This rod slides up and down in a guide and pushes a tool's trigger. Two per robot make 120 a year. Heights count from the guide's top face.

- Two ball bushes for an 8 mm shaft fill the guide from 0 to −48. The guide's underside is at −51.
- A 4 mm spring pin crosses the rod and rests on the top face, its axis at +2. It sticks out to the rear, where a fixed stop pushes it up with about 30 N, 25 mm behind the rod's axis.
- A second pin, with a 6 mm press seat 13 long, points forward at −75. The trigger loads it with 20 N, 55 mm in front of the axis.
- A return spring of 10.5 mm outside diameter sits round the rod under the guide, and is 18 long at rest.

The rod rises by up to 11 mm at every tie, thousands of times a day, in damp and dust.

The two offset forces try to tilt the rod: (20 × 55 + 30 × 25) / 24 is about 77 N on each bush. Balls under that load would soon groove soft steel, so the shank is bearing steel, hardened and ground to 8 h6. 100Cr6 rusts, hence the hard chrome.

The balls touch the rod only between 0 and −59, counting its travel. Hardening therefore stops short of both cross holes, which stay soft for their pressed pins.

Below, the rod widens to a foot of 14, from −69 to −84. Its shoulder seats the spring, and its 6 mm hole grips the forward pin over 13 mm, which an 8 mm shank could not. At the 4 mm upper hole the rod is weakest: 30 × 25 N mm on about 15 mm³ gives 50 MPa, which the unhardened steel carries.

Foot and shank are turned in one piece against the tailstock, with a 1 mm lead-in at the top for the bushes.

The part in CadQuery (millimetres):

```python
"""Trigger rod. Hard where the balls run, soft at both cross holes. The guide's top face lies at z = 282."""

import cadquery as cq

BREAK, LEAD_IN = 0.5, 1
TRIGGER_Z = 207
PIN_SEAT_D = 6
ROD_D = 8
ROD_FOOT_D = 14
ROD_Z = (198, 213, 291)
DOG_D = 4
ROD_GUIDE_Z = (231, 282)
DOG_Z = ROD_GUIDE_Z[1] + DOG_D / 2


def cross_hole(d, z):
    """A cutter along y, as long as the foot is wide."""
    return cq.Workplane("XZ", origin=(0, 0, z)).circle(d / 2).extrude(ROD_FOOT_D / 2, both=True)


r, foot, (low, seat, high) = ROD_D / 2, ROD_FOOT_D / 2, ROD_Z

rod = (
    cq.Workplane("XZ")
    .moveTo(0, low)
    .lineTo(foot - BREAK, low)
    .lineTo(foot, low + BREAK)
    .lineTo(foot, seat)
    .lineTo(r + BREAK, seat)
    .tangentArcPoint((r, seat + BREAK), relative=False)
    .lineTo(r, high - LEAD_IN)
    .lineTo(r - LEAD_IN, high)
    .lineTo(0, high)
    .close()
    .revolve(360, (0, 0, 0), (0, 1, 0))
    .cut(cross_hole(PIN_SEAT_D, TRIGGER_Z))
    .cut(cross_hole(DOG_D, DOG_Z))
)

result = rod
```
